The lower end of a robot's elbow is an open steel tube. A thin round cover closes it against dust, and needs something inside the tube to be screwed to.

- Datum: the tube's lower end. From there the bore is 193 mm for 8.25 mm, then steps in to 187 mm.
- The cover is 1.9 mm sheet, 191.6 mm across, and must lie flush with the tube's end.
- Further up, eight M12 screws on a 110 mm circle hold the whole forearm. Their heads are 18 mm across. A socket key must reach all of them with the cover off.
- The seat carries only the cover, but stays in the machine for life.
- The tube is welded and painted before assembly.
- Make 120 a year.

The cover needs threads close to the tube wall and an open middle, which makes the part a flat ring. At 6.35 mm thick it sits against the step in the bore and leaves just the cover's 1.9 mm to the tube's end, so the cover comes flush without measuring.

The outside is 192.6 mm, 0.4 less than the bore, so the ring drops in and is welded. The weld goes on its upper side, in short runs in the corner with the 187 mm bore, before the plate that takes the M12 screws closes the tube's top. Each run lies midway between two of the M5 threads, which come within 4 mm of that corner. On the lower side a bead would hold the cover off the ring, as the cover's edge clears the bore by only 0.7 mm. The opening is 156 mm. The M12 heads reach out to 128 mm, which leaves 14 mm all round for a key.

That makes the ring 18 mm wide. Four M5 threads lie on a 174 mm circle, in the middle of that width, with sound metal on both sides. Six millimetres of thread is plenty for a sheet cover.

S235 suits the weld to the tube. The ring is laser-cut with its holes, tapped, and painted together with the forearm.

The model, in build123d:

```python
"""Hub ring. z = 0 is its lower face, 1.9 mm above the tube's lower end; z points up into the tube."""

import math
from build123d import *

T6 = 6.35
WELD_GAP = 0.2


def polar(r, angle):
    return r * math.cos(math.radians(angle)), r * math.sin(math.radians(angle))


def circle_of(d, count, start=0):
    return [polar(d / 2, start + 360 * k / count) for k in range(count)]


ELBOW_BORE = 193
HUB_RING_ID, HUB_COVER_SCREWS = 156, circle_of(174, 4, 45)
CUT = Mode.SUBTRACT


def disc(d, z0, z1, at=((0, 0),), mode=Mode.ADD):
    with Locations(*[(x, y, (z0 + z1) / 2) for x, y in at]):
        Cylinder(d / 2, z1 - z0, mode=mode)


def bore(d, z0, z1, at=((0, 0),)):
    disc(d, z0, z1, at, CUT)


def tube(d, bore_d, length):
    with BuildPart() as part:
        with BuildSketch():
            Circle(d / 2)
            Circle(bore_d / 2, mode=CUT)
        extrude(amount=length)
    return part.part


with BuildPart() as part:
    add(tube(ELBOW_BORE - 2 * WELD_GAP, HUB_RING_ID, T6))
    bore(5, 0, T6, HUB_COVER_SCREWS)

result = part.part
```
